- An indoor wheeled robot needs a cover over the batteries and electrics on its base. For service it must slide up a square column.
- Datum: column axis, front at −y, floor at z = 0.
- Column: 180 × 180, upright.
- Mounts: four points at (±165, −316) and (±140, 335), on a deck at z = 106. The base's frame has its top at z = 98 and spans x ±332 and y −361 to 400; stay within those limits.
- Batteries: x ±190, y 162 to 315, top at z = 272.
- Drive wheels: both sides, x 259 to 309, y 65 to 185, rising to z = 128.
- Depth sensor: 90 × 25, looks forward at z = 209 from y = −322.
- Stop button at (150, 196) on a pod with a Ø30 passage; key switch Ø22 at (0, 185).
- Status light on the −x side at y = −277, z = 238, 26 × 10, slanted 35°.
- It bears only its own weight, knocks and a hand on the button.
- Ten a year; no expensive tooling.

At ten a year a mould for a shell some 580 × 700 mm would never pay, and a print would have to be joined from pieces. I form it from ABS sheet over a male tool and trim it on a router. The inside then takes the tool's shape, which suits the fastening blocks bonded there. The wall is 3 mm.

The lower walls lean 3.5° so that the shell comes off the tool, and front corners have 14 mm radii, rear ones 46 or more. The shell runs from z = 103, 5 mm above the frame, to 342. Its rear slopes in later than its front, because at z = 272 it still has to clear the batteries.

The column's opening is 188 mm square, 4 mm clear on every side, so the cover slides up without scraping. Both flanks are cut out to z = 129 to clear the wheels at the top of their travel. The sensor looks through a 102 × 27 opening. All openings are routed after forming.

The part in CadQuery (millimetres):

```python
"""Base cover."""

from math import hypot, radians, tan
import cadquery as cq


def mirrored(half):
    """A closed outline from its right half."""
    return [*half, *[(-x, *rest) for x, *rest in reversed(half) if x]]


SHELL_WALL, SECTIONS = 3, 18
COVER_Z, COVER_TOP, COVER_DRAFT = 103, 342, 3.5
COVER_ROWS = [
    (80, 292, -340, 358, 14, 14, 14, 46),
    (145, 288, -336, 354, 15, 15, 14, 46),
    (210, 284, -332, 350, 17, 17, 14, 46),
    (238, 275, -311, 341, 28, 36, 14, 46),
    (266, 255, -268, 324, 46, 62, 14, 50),
    (300, 222, -220, 296, 52, 84, 14, 56),
    (328, 186, -178, 264, 46, 80, 14, 56),
    (COVER_TOP, 162, -149, 238, 40, 61, 14, 51),
]


def row_at(rows, share):
    """The row at that share of the way from the first to the last, on curves that pass through all rows and never overshoot them."""
    steps = [hypot(b[0] - a[0], max(abs(v - u) for u, v in zip(a[1:4], b[1:4]))) for a, b in zip(rows, rows[1:])]
    rates = [[(v - u) / h for u, v in zip(a, b)] for a, b, h in zip(rows, rows[1:], steps)]
    slopes = [rates[0], *([2 * p * q / (p + q) if p * q > 0 else 0 for p, q in zip(a, b)] for a, b in zip(rates, rates[1:])), rates[-1]]
    run, k = share * sum(steps), 0
    while k < len(steps) - 1 and run > steps[k]:
        run, k = run - steps[k], k + 1
    t, h = run / steps[k], steps[k]
    return [(1 + 2 * t) * (1 - t) ** 2 * a + t * (1 - t) ** 2 * h * p + t * t * (3 - 2 * t) * b + t * t * (t - 1) * h * q for a, b, p, q in zip(rows[k], rows[k + 1], slopes[k], slopes[k + 1])]


def inset_corners(rows, share, corners, wall):
    """The corners of a section, each side moved in so far that a wall of that thickness stands square to the skin."""
    below, above = row_at(rows, share - 0.02), row_at(rows, share + 0.02)
    here, low, high = ([cq.Vector(*p) for p in corners(row)] for row in (row_at(rows, share), below, above))
    sides = []
    for i in range(len(here) - 1):
        way = (here[i + 1] - here[i]).normalized()
        inward = cq.Vector(-way.y, way.x)
        lean = (high[i] + high[i + 1] - low[i] - low[i + 1]).dot(inward) / 2 / (above[0] - below[0])
        sides.append((here[i] + inward * (wall * hypot(1, lean)), way, inward))
    return [a + u * ((b - a).dot(n) / u.dot(n)) for (a, u, _), (b, _, n) in zip(sides, sides[1:])]


def cover_corners(row):
    _, half, front, rear, cut_x, cut_y, *_ = row
    return [(0, front), (half - cut_x, front), (half, front + cut_y), (half, rear), (0, rear)]


def cover_body(wall=0):
    """The base cover as a solid, or the room inside a wall of that thickness."""
    sections = []
    for k in range(SECTIONS + 1):
        row = row_at(COVER_ROWS, k / SECTIONS)
        right = inset_corners(COVER_ROWS, k / SECTIONS, cover_corners, wall)
        outline = mirrored([(p.x, p.y, row[0]) for p in right])
        section = cq.Face.makeFromWires(cq.Wire.makePolygon([cq.Vector(*p) for p in outline], close=True))
        section = section.fillet2D(row[7] - wall, [v for v in section.Vertices() if v.Center().y > 0])
        section = section.fillet2D(row[6] - wall, [v for v in section.Vertices() if v.Center().y < 0])
        sections.append(section.outerWire())
    body = cq.Workplane(obj=cq.Solid.makeLoft(sections))
    if wall:
        body = body.cut(cq.Workplane(origin=(0, 0, COVER_TOP - wall)).rect(800, 800).extrude(50))
    return body


SENSOR_Z = 209
BASE_WINDOW, ARCH_Y, ARCH_Z = (102, 27), (-112, 300), 129
LEDGE_X, LEDGE_Z, LEDGE_Y = 128, (148, 157), -339.5
PORT_AT = (-277, 238)
PORT = (26, 10, 35)
BUTTON_AT = (150, 196)
KEY_AT, PANEL_HOLE = (0, 185), 22.3
COLUMN = 180
COLUMN_HOLE, BUTTON_HOLE = COLUMN + 8, 30


def ledged_body(wall=0):
    """The cover's body with the raised panel low on its front."""
    def panel(y, spread):
        top = LEDGE_Z[0] + spread - wall * 0.2
        slope = tan(radians(COVER_DRAFT))
        leaning = cq.Plane((0, y - LEDGE_Z[0] * slope, 0), (1, 0, 0), (0, -1, slope))
        corners = mirrored([(LEDGE_X + spread * 1.4 - wall * 0.2, COVER_ROWS[0][0]), (LEDGE_X - 12 + spread * 1.4 - wall * 0.2, top)])
        return cq.Wire.makePolygon([leaning.toWorldCoords(c) for c in corners], close=True)

    ledge = cq.Solid.makeLoft([panel(LEDGE_Y + wall, 0), panel(LEDGE_Y + wall + 6, 2 * (LEDGE_Z[1] - LEDGE_Z[0]) * 0.75)], True)
    return cover_body(wall).union(cq.Workplane(obj=ledge))


ARCH = [(ARCH_Y[0] - 18, COVER_Z - 24), (ARCH_Y[0], ARCH_Z), (ARCH_Y[1] - 25, ARCH_Z), (ARCH_Y[1] + 27, COVER_Z - 24)]


def make_base_cover():
    below = cq.Workplane(origin=(0, 0, COVER_Z)).rect(800, 800).extrude(-100)
    column = (
        cq.Workplane(origin=(0, 0, COVER_TOP - 10))
        .rect(COLUMN_HOLE, COLUMN_HOLE)
        .extrude(11)
        .edges("|Z")
        .fillet(6)
    )
    top = cq.Workplane(origin=(0, 0, COVER_TOP + 1))
    button = top.pushPoints([BUTTON_AT]).circle(BUTTON_HOLE / 2).extrude(-30)
    key = cq.Workplane(origin=(0, 0, COVER_TOP + 1)).pushPoints([KEY_AT]).circle(PANEL_HOLE / 2).extrude(-30)
    window = (
        cq.Workplane("XZ", origin=(0, -320, SENSOR_Z))
        .rect(*BASE_WINDOW)
        .extrude(30)
        .edges("|Y")
        .fillet(4.5)
    )
    port = cq.Workplane("YZ", origin=(-300, 0, 0)).center(*PORT_AT).slot2D(*PORT).extrude(90)
    arch = (
        cq.Workplane("YZ", origin=(-320, 0, 0))
        .polyline(ARCH)
        .close()
        .extrude(640)
        .edges("|X").edges(">Z").edges("<Y")
        .fillet(8)
        .edges("|X").edges(">Z").edges(">Y")
        .fillet(30)
    )
    return (
        ledged_body()
        .cut(ledged_body(SHELL_WALL))
        .cut(below)
        .cut(column)
        .cut(button)
        .cut(key)
        .cut(window)
        .cut(port)
        .cut(arch)
    )


result = make_base_cover()
```
